At the far end of a slide's base, one ball bearing, 6 x 19 x 6 mm, holds the drive screw and takes its thrust: 100 N both ways in work, up to 780 N in a stall. This part carries that bearing, with its outer ring held in both directions. From the screw axis, the base's two M4 threads lie 10 mm to each side and 27 mm below, and the flat bed 37 mm below. The axis may come out 0.3 mm high or low, and the part must follow before it is locked. A nut on the screw's end is tightened from outside with a 12.2 mm socket that needs 13.2 mm. The carriage comes within 1.2 mm of the inner face, but has a slot 8.2 mm high and 9 mm deep across its end at axis height. We make 1,500 a year.

Thrust acts 27 mm above the fixing screws, so the plate bends like a bracket, most of all in a stall: 780 N x 27 mm = 21 N m. Across the two counterbores, 29 mm of width by 9 mm remains, and the stress is about 54 MPa. A 9 mm plate of 6061, milled from bar and anodised, is ample.

The bearing seat is bored from the inner face, 5.8 mm deep, so the 6 mm ring stands 0.2 mm proud and can be clamped against the shoulder. Two M4 threads, 13 mm to each side of the axis, take screws with wide washers that lap the ring. At that height their heads enter the carriage's slot.

The opening through the shoulder is 13.5 mm, enough for the socket. The 4.8 mm fixing holes give 0.4 mm of movement each way, and the foot stays 0.5 mm above the bed.

The model, in CadQuery:

```python
"""End plate."""

import cadquery as cq

AXIS_Z = 37  # screw axis above the underside of the base
BEARING_D = 19
BEARING_W = 6
BEARING_PROUD = 0.2  # a ring may be 0.12 narrower (ISO 492) and still stands proud, so that the washers clamp it
BEARING_SEAT_D, BEARING_SEAT_L = BEARING_D - 0.01, BEARING_W - BEARING_PROUD  # M7
RETAINER_Y, RETAINER_THREAD_L = 13, 6.2  # two M4 screws, whose heads go into the carriage's end slot
BASE_H = 20
PLATE_R, PLATE_EDGE = 2.5, 0.4
FIX_HOLE_D, FOOT_RELIEF = 4.8, 0.5  # the plate floats into line with the screw, and its foot stays above the base's underside
END_PLATE_W, END_PLATE_H, END_PLATE_T, OPENING_D = 45, 51, 9, 13.5  # the opening takes the lock nut's socket, 12.2 across
FIX_CBORE_D, FIX_CBORE_DEPTH = 8, 4.5
FIX_POINTS = [(s * BASE_H / 2, BASE_H / 2 - AXIS_Z) for s in (-1, 1)]  # the base's cores, from the screw axis
RETAINER_POINTS = [(s * RETAINER_Y, 0) for s in (-1, 1)]


def plate_blank(width, height, thickness, foot_r):
    """A plate about the screw axis; its height counts from the base's underside."""
    return (
        cq.Workplane("XY")
        .center(0, (height + FOOT_RELIEF) / 2 - AXIS_Z)
        .rect(width, height - FOOT_RELIEF)
        .extrude(thickness)
        .edges("|Z and >Y")
        .fillet(PLATE_R)
        .edges("|Z and <Y")
        .fillet(foot_r)
        .faces("|Z")
        .edges()
        .chamfer(PLATE_EDGE)
    )


plate = plate_blank(END_PLATE_W, END_PLATE_H, END_PLATE_T, PLATE_R)
plate = (
    plate.faces("<Z")
    .workplane(origin=(0, 0, 0))
    .cboreHole(OPENING_D, BEARING_SEAT_D, BEARING_SEAT_L)  # seat of bearing 626
)
plate = plate.faces("<Z").edges().filter(lambda e: e.IsClosed()).chamfer(PLATE_EDGE)
plate = (
    plate.faces("<Z")
    .workplane(origin=(0, 0, 0))
    .pushPoints(RETAINER_POINTS)
    .hole(4, RETAINER_THREAD_L)  # M4
)
plate = (
    plate.faces(">Z")
    .workplane(origin=(0, 0, 0))
    .pushPoints(FIX_POINTS)
    .cboreHole(FIX_HOLE_D, FIX_CBORE_D, FIX_CBORE_DEPTH)
)
plate = plate.faces(">Z").edges().filter(lambda e: e.IsClosed()).chamfer(PLATE_EDGE)

result = plate
```
